A breaker closes when a spring-driven pin pushes a pawl, and the pawl carries a cam with it. Take the latch away and the pawl must let go by itself. Radii and angles are from the spindle's axis with the breaker open, anticlockwise from the right as seen from the front.

- Pivot: 10 mm pin on the cam, radius 60, 245°. A 5 mm pin at radius 60, 265° limits the pawl to 6° of outward swing.
- Drive pin: 12 mm diameter, radius 45; meets the pawl at 170° and carries it clockwise to 135°, with up to 82 N m about the spindle.
- Latch: a fixed round pad that reaches in to radius 66 at 180°, throughout the 35° stroke.
- Release must work with friction of 0.15.
- After a trip the cam returns, while the drive pin stays at 135° until reset. The pawl must not catch on it.
- Depth available 5.7 mm; 2,000 a year.

The pawl hooks over the drive pin, and the slope of its nose decides whether it lets go. I rake the nose 16° from the line through the pivot. Friction of 0.15 corresponds to 8.5°, so the pin throws the pawl out as soon as the latch gives way.

The outer rim is an arc of 66 mm radius about the spindle. It slides past the latch's pad through the whole stroke without moving it.

The pin's push passes 32.9 mm from the spindle: 82/0.0329 = 2.5 kN. Where the pad supports the rim, that force runs 25.5 mm off the middle of a section 13 mm wide and 5 thick. Bending gives 2,500 x 25.5/(5 x 13²/6) = 450 MPa, and the direct pull about 40 more. S355 would yield, so the pawl is cut from 450 HB wear plate by laser and its pivot hole reamed.

Beyond the nose a tail continues to 126°. After a trip it rides on the outside of the waiting pin and holds the pawl out until reset.

The model, in FreeCAD:

```python
"""Trip pawl."""

import FreeCAD as App
import Part
from FreeCAD import Vector
from math import acos, atan2, cos, degrees, radians, sin

CAM_T = 5
TOGGLE = 45
THROW, CAM_SWING = 90, 35
FREE_RUN = THROW - CAM_SWING
PAWL_PIVOT, PAWL_STOP, PAWL_RIM, PAWL_SWING = (60, 245), (60, 265), 66, 6  # radius and angle from the spindle


def polar(r, angle, about=Vector(0, 0, 0)):
    return about + Vector(r * cos(radians(angle)), r * sin(radians(angle)), 0)


def heading(a, b):
    return degrees(atan2(b.y - a.y, b.x - a.x))


def raised(edges):
    """A closed profile extruded to the thickness of the pawl."""
    return Part.Face(Part.Wire(edges)).extrude(Vector(0, 0, CAM_T))


def arc(r, start, end, about=Vector(0, 0, 0)):
    return Part.Arc(polar(r, start, about), polar(r, (start + end) / 2, about), polar(r, end, about)).toShape()


def bar(a, ra, b, rb):
    """Two round ends and the tangents between them."""
    way, lean = heading(a, b), degrees(acos((ra - rb) / a.distanceToPoint(b)))
    return raised([
        Part.makeLine(polar(ra, way - lean, a), polar(rb, way - lean, b)),
        arc(rb, way - lean, way + lean, b),
        Part.makeLine(polar(rb, way + lean, b), polar(ra, way + lean, a)),
        arc(ra, way + lean, way - lean + 360, a),
    ])


def sector(r, start, end, inner):
    return raised([
        arc(r, start, end),
        Part.makeLine(polar(r, end), polar(inner, end)),
        arc(inner, end, start),
        Part.makeLine(polar(inner, start), polar(r, start)),
    ])


def make_trip_pawl():
    """Drawn about the spindle, breaker open. Its nose is raked 16 degrees, so the pin throws it out unless the latch holds.
    After a trip its tail rides on the pin, until the spindle is turned back."""
    pivot, stop, strike = polar(*PAWL_PIVOT), polar(*PAWL_STOP), polar(TOGGLE, 180 + THROW / 2 - FREE_RUN)
    push, reach, way = heading(pivot, strike) + 16, pivot.distanceToPoint(stop), heading(pivot, stop)
    touch = polar(6, push, strike)
    nose = [polar(3.2, push - 90, touch), polar(13, push + 90, touch), polar(58, 155), polar(49, 155)]

    p = sector(PAWL_RIM, 150, PAWL_PIVOT[1], 53).multiFuse([
        sector(56, 126, 161, 47),
        raised(Part.makePolygon(nose + nose[:1]).Edges),
        bar(pivot, 9, stop, 9.5),
    ]).removeSplitter()
    p = p.cut(Part.makeCylinder(10.1 / 2, CAM_T, pivot))
    p = p.cut(bar(polar(reach, way - PAWL_SWING + 0.3, pivot), 2.6, polar(reach, way - 0.3, pivot), 2.6))
    return p.removeSplitter()


result = make_trip_pawl()
Part.show(result)
```
